Please design the cap that closes a gas turbine's rear journal bearing from above. The lower housing is cast steel, split at shaft level, and the cap must come off with the rotor in place.

Along the shaft from the bearing's middle, forward positive, it meets these parts:
- bearing shell at 0: 840.04 mm diameter, 400 mm wide, which it must hold tight
- oil sumps at +275 and -275: 1,040 mm diameter, 70 mm wide, continued from below
- oil seal at +355: a body of 640 mm diameter, 80 mm wide, with a rim of 720 mm diameter, 40 mm wide
- end cover at -400: six M24 on a 780 mm circle, three of them in the cap
- M48 threads in the housing at +260 and -260, 655 mm to each side; the rear pair start in reamed holes, 50 mm in diameter and 22 mm deep
- a vibration pickup, M18 x 1.5, on top at -350.

The rotor's tie bolts turn past at +435. All round there is free room to a radius of 930 mm. Blower air cools the space, which lies inside the hot exhaust. The rotor's weight rests on the lower half. Yearly need: 12.

Room is plentiful here, so the cap can be a plain half cylinder: 800 mm long, 600 mm in outer radius, with a flange on each side. It ends 35 mm short of the tie bolts.

It is cast steel like the housing below. Both halves then grow alike as the exhaust warms them, and the bore stays round. A foam pattern used once suits 12 a year. The seats are bored afterwards.

The shell is 0.04 mm larger than its 840 mm seat, so tightening the cap grips it. The wall is 180 mm thick over the shell and still 80 mm over the two sumps. These lie on both sides of the bearing and catch the oil that leaves either end.

Each flange is 680 mm long and 150 mm high, and takes two M48 bolts. The rear pair are fitted bolts with 50 mm shanks. They bring the cap back to the same place after service, so that its half of the bore meets the lower one.

The cap weighs 2.1 t, and its round back gives a sling no safe hold. So its crown has two M30 threads for eye bolts, 55 mm deep, at +150 and -150, each in a milled flat of 70 mm diameter. The centre of mass lies within 3 mm of the middle between them, so the cap hangs level. DIN 580 rates each eye bolt at 2.3 t with the slings at 45 degrees.

The part in CadQuery (millimetres):

```python
"""Rear bearing cap.

x runs forward along the shaft, and z up from its axis. The bearing's middle is at x = -4230 (REAR_BEARING), not at 0.
"""

import cadquery as cq

PITCH = {18: 1.5, 24: 3, 30: 3.5}  # ISO 261
CLEARANCE = {48: 52}  # ISO 273 medium
FIT_OVER = 2  # after DIN 609: its thicker shank crosses the joint in a reamed hole, as a dowel
SIDES = (-1, 1)

REAR_BEARING = -4230
HOUSING_R, THROAT_R, SUMP_R, SUMP_X, SUMP_W = 600, 320, 520, 275, 70
SHELL_R = 420
SHELL_W = 400
SEAL_X, SEAL_GROOVE_R, SEAL_GROOVE_W = REAR_BEARING + 355, 360, 40
COVER_T = 15
LOW_FLANGE = 150
FLANGE_L, FLANGE_Y = 680, 715
SPLIT_BOLT, SPLIT_BOLT_X, SPLIT_BOLT_Y = 48, 260, 655

END_COVER_X = REAR_BEARING - 400
REAR_HOUSING_X = REAR_BEARING + 400
END_COVER_BOLT, END_COVER_BOLT_L, END_COVER_BOLT_CIRCLE = 24, 50, 780

PROBE_THREAD = 18
PROBE_THREAD_L = 14

LIFT_THREAD, LIFT_THREAD_L, LIFT_X = 30, 55, 150  # for eye bolts DIN 580
LIFT_FLAT_D, LIFT_FLAT_DEPTH = 70, 2


def bore(x, width, r):
    """A groove cut all round, centred on x."""
    return cq.Workplane("YZ", origin=(x - width / 2, 0, 0)).circle(r).extrude(width)


def tapped(spots, d, depth):
    """A tap drill runs three pitches past its thread."""
    thread = spots.circle(d / 2).extrude(depth, combine=False)
    drilled = spots.circle((d - PITCH[d]) / 2).extrude(depth + 3 * PITCH[d], combine=False)
    return thread.union(drilled)


# The casting: half a ring, with flanges on both sides of the bearing housing
casting = (
    cq.Workplane("XY")
    .polyline([(END_COVER_X, THROAT_R), (REAR_HOUSING_X, THROAT_R), (REAR_HOUSING_X, HOUSING_R), (END_COVER_X, HOUSING_R)])
    .close()
    .revolve(180, (0, 0, 0), (1, 0, 0))
)
flanges = (
    cq.Workplane("XY")
    .pushPoints([(REAR_BEARING, side * (SHELL_R + FLANGE_Y) / 2) for side in SIDES])
    .rect(FLANGE_L, FLANGE_Y - SHELL_R)
    .extrude(LOW_FLANGE)
)
piece = casting.union(flanges)

# Bearing seat, sumps and seal groove
piece = piece.cut(bore(REAR_BEARING, SHELL_W, SHELL_R))
for way in SIDES:
    piece = piece.cut(bore(REAR_BEARING + way * SUMP_X, SUMP_W, SUMP_R))
piece = piece.cut(bore(SEAL_X, SEAL_GROOVE_W, SEAL_GROOVE_R))

# Bolts through the split flanges of both sides; the first two locate the upper half
for way, d in zip(SIDES, (SPLIT_BOLT + FIT_OVER, CLEARANCE[SPLIT_BOLT])):
    holes = (
        cq.Workplane("XY")
        .pushPoints([(REAR_BEARING + way * SPLIT_BOLT_X, side * SPLIT_BOLT_Y) for side in SIDES])
        .circle(d / 2)
        .extrude(LOW_FLANGE)
    )
    piece = piece.cut(holes)

# End cover bolts
cover_spots = cq.Workplane("YZ", origin=(END_COVER_X, 0, 0)).polarArray(END_COVER_BOLT_CIRCLE / 2, 30, 120, 3)
piece = piece.cut(tapped(cover_spots, END_COVER_BOLT, END_COVER_BOLT_L - COVER_T + 2 * PITCH[END_COVER_BOLT]))

# Vibration pickup
pickup_spot = cq.Workplane(cq.Plane((END_COVER_X + 50, 0, HOUSING_R), (1, 0, 0), (0, 0, -1))).pushPoints([(0, 0)])
piece = piece.cut(tapped(pickup_spot, PROBE_THREAD, PROBE_THREAD_L + 5))

# Eye bolts on the crown, each in a milled flat for its collar
lift_plane = cq.Plane((REAR_BEARING, 0, HOUSING_R - LIFT_FLAT_DEPTH), (1, 0, 0), (0, 0, -1))
lift_spots = cq.Workplane(lift_plane).pushPoints([(way * LIFT_X, 0) for way in SIDES])
piece = piece.cut(lift_spots.circle(LIFT_FLAT_D / 2).extrude(-2 * LIFT_FLAT_DEPTH, combine=False))
piece = piece.cut(tapped(lift_spots, LIFT_THREAD, LIFT_THREAD_L))

result = piece
```
